Design the pin on which a robot's sprung wheel arm swings.

- Datum: the inner face of the inner support plate, counted outward.
- Inner plate: 0 to 12 mm, bore 16 mm. A tool can reach its inner face.
- Outer support: 104 to 124 mm, bore 20 mm.
- The arm's hub runs on two plain bushes of 20 mm bore, at 14 to 34 mm and 82 to 102 mm.
- The arm swings 1.75 degrees each way, all day, without added grease.
- The outer support carries 2.5 kN, and the inner one very little.
- The pin must not turn or creep out, and may not stand out beyond the outer support.
- 1,000 a year.

Small swings under steady load wear one spot, so the running surface matters most. C45 is turned, induction hardened where the bushes run, then ground to 19.95 mm.

The worst bending is at the outer bush, 22 mm from the middle of its support: 2,500 x 0.022 = 55 Nm. With a modulus of 779 mm³ that is 71 MPa, well within C45.

A 15.95 mm neck enters the inner plate, and its shoulder rests on the plate's outer face. The neck is 11.5 mm long, half a millimetre less than the plate. An M8 screw with a large washer therefore clamps the plate and not the pin's end. The M8 thread is blind, 21 mm deep. The pin ends flush with the outer support, and 1 mm and 0.5 mm chamfers help it in. Blackening protects the rest.

The model, in FreeCAD:

```python
"""Pivot pin. Its axis is z, which runs outward. The neck's end is at z = 0, 0.5 mm outward of the brief's datum."""

import FreeCAD as App
import Part
from FreeCAD import Vector

WEB_X = 276
WEB_T = 12
PIVOT_D = 20
LUG_X = 380
LUG_T = 20
PIN_PLAY, PIVOT_THREAD = 0.05, 21
PIVOT_NECK = 16 - PIN_PLAY
UP = Vector(0, 0, 1)

PITCH = {3: 0.5, 4: 0.7, 5: 0.8, 6: 1, 8: 1.25, 10: 1.5, 12: 1.75}


def rod(d, z0, z1):
    return Part.makeCylinder(d / 2, abs(z1 - z0), Vector(0, 0, min(z0, z1)))


def outline(*points):
    points = [Vector(x, 0, z) for x, z in points]
    return Part.Face(Part.makePolygon(points + points[:1]))


def blind_thread(d, depth):
    """A blind thread, with the drilled hole and the drill's point under it."""
    core, bottom = d - PITCH[d], depth + 3 * PITCH[d]
    point = Part.makeCone(core / 2, 0, 0.3 * core, Vector(0, 0, bottom))
    return rod(d, 0, depth).multiFuse([rod(core, 0, bottom), point])


def make_pivot_pin():
    neck, length, r = WEB_T - 0.5, LUG_X + LUG_T - WEB_X - 0.5, (PIVOT_D - PIN_PLAY) / 2
    profile = outline((0, 0), (PIVOT_NECK / 2 - 0.5, 0), (PIVOT_NECK / 2, 0.5), (PIVOT_NECK / 2, neck), (r, neck), (r, length - 1), (r - 1, length), (0, length))
    pin = profile.revolve(Vector(0, 0, 0), UP, 360)
    return pin.cut(blind_thread(8, PIVOT_THREAD)).removeSplitter()


result = make_pivot_pin()
Part.show(result)
```
